Three of a 50 g drone's six rotors turn anticlockwise seen from above, and this is their propeller: 300,000 a year. It goes straight onto a motor shaft, 0.8 mm in diameter, that stands 6 mm out of the motor's front face. Taking that face as datum, the airframe's neck round the shaft ends 1.7 mm up with a radius of 1.6 mm. Neighbouring rotor axes are 48 mm away, and a guard's rim starts about 24 mm from the axis, with its top 5.6 mm up.

Each rotor must give 8.4 g of thrust in hover at 37,000 rpm and about 13 g at 46,500 rpm. The motor turns up to 50,000 rpm and delivers 0.6 mN·m. Blades will strike furniture, and customers change them by hand.

High speed and little torque call for a small propeller: two blades, 34 mm across. Chord is widest, 5 mm, at 9 mm radius. The blade angle falls from 28° near the hub to 14° at the tip, because the tip moves faster through the same air. Camber is 6 %. Whether it reaches 13 g has to be measured.

PA6 bends in a strike where a brittle plastic would snap. A blade of about 0.036 g, centred 8.7 mm out, pulls with 8.5 N at 50,000 rpm. On the 1.5 mm² section at the hub that is 5.7 MPa. Thickness, square to the blade, tapers from about 0.65 mm near the hub to 0.3 mm at the tip.

The hub is 3.6 mm across and starts 0.5 mm above the neck. Its bore has three flats that close to 0.72 mm, so they grip the 0.8 mm shaft over about 3.5 mm yet still let a hand pull it off. A two-part mould with a core pin forms it.

CAD program (CadQuery, mm):

```python
"""Propeller A, upright on the Z axis. The motor's front face lies at z = 32.7 (MOTOR_TOP)."""

import math
import cadquery as cq

HEIGHT = 43
MOTOR_TOP = 32.7
SHAFT_OUT = 6
HUB_D, HUB_BOTTOM, BLADE_Z = 3.6, 34.9, 39.9
BLADE = [(1, 2.6, 30), (3, 3.5, 28), (6, 4.7, 23), (9, 5, 20), (12, 4.6, 17), (14.5, 3.7, 15), (16.2, 2.3, 14), (17, 0.8, 14)]  # radius, chord, pitch angle
BLADE_T, BLADE_EDGE = (0.8, 0.5), 0.25  # upright thickness on the axis and at the tip, before a narrow chord thins it, and at the edges
BLADE_CAMBER = 0.06  # rise of the mean line, as a share of the chord
HUB_BORE = (0.9, 0.72)  # bore, and within its three crush flats


def mean_line(chord, pitch):
    """Trailing edge, middle and leading edge of a blade's section."""
    x = chord / 2 * math.cos(math.radians(pitch))
    y = chord / 2 * math.sin(math.radians(pitch))
    camber = 2 * BLADE_CAMBER
    return (-x, BLADE_Z - y), (-y * camber, BLADE_Z + x * camber), (x, BLADE_Z + y)


def blade_section(radius, chord, pitch):
    thick = (BLADE_T[0] + (BLADE_T[1] - BLADE_T[0]) * radius / BLADE[-1][0]) * min(1, 0.45 + chord / 6)
    back, face = (
        [(x, y + way * t / 2) for (x, y), t in zip(mean_line(chord, pitch), (BLADE_EDGE, thick, BLADE_EDGE))]
        for way in (1, -1)
    )
    return (
        cq.Workplane("YZ", origin=(radius, 0, 0))
        .moveTo(*back[0])
        .threePointArc(back[1], back[2])
        .lineTo(*face[2])
        .threePointArc(face[1], face[0])
        .close()
        .val()
    )


def make_propeller_a():
    """Turns anticlockwise, seen from above."""
    r, bore = HUB_D / 2, HUB_BORE[1] / 2 - 0.02
    shaft_end = MOTOR_TOP + SHAFT_OUT  # the bore's floor stops on it
    blade = cq.Workplane(obj=cq.Solid.makeLoft([blade_section(*row) for row in BLADE]))
    hub = (
        cq.Workplane("XZ")
        .moveTo(0, shaft_end)
        .lineTo(bore, shaft_end)
        .lineTo(bore, HUB_BOTTOM + 0.35)
        .lineTo(bore + 0.3, HUB_BOTTOM)
        .lineTo(r - 0.1, HUB_BOTTOM)
        .lineTo(r, BLADE_Z - 1.2)
        .lineTo(r, HEIGHT - r)
        .tangentArcPoint((0, HEIGHT), relative=False)
        .close()
        .revolve(360, (0, 0), (0, 1))
    )
    depth = shaft_end - HUB_BOTTOM
    bottom = cq.Workplane("XY", origin=(0, 0, HUB_BOTTOM))
    flats = bottom.polygon(3, 2 * HUB_BORE[1]).extrude(depth)
    shaft_hole = bottom.circle(HUB_BORE[0] / 2).extrude(depth).intersect(flats)
    return (
        hub.union(blade)
        .union(blade.rotate((0, 0, 0), (0, 0, 1), 180))
        .cut(shaft_hole)
    )


result = make_propeller_a()
```
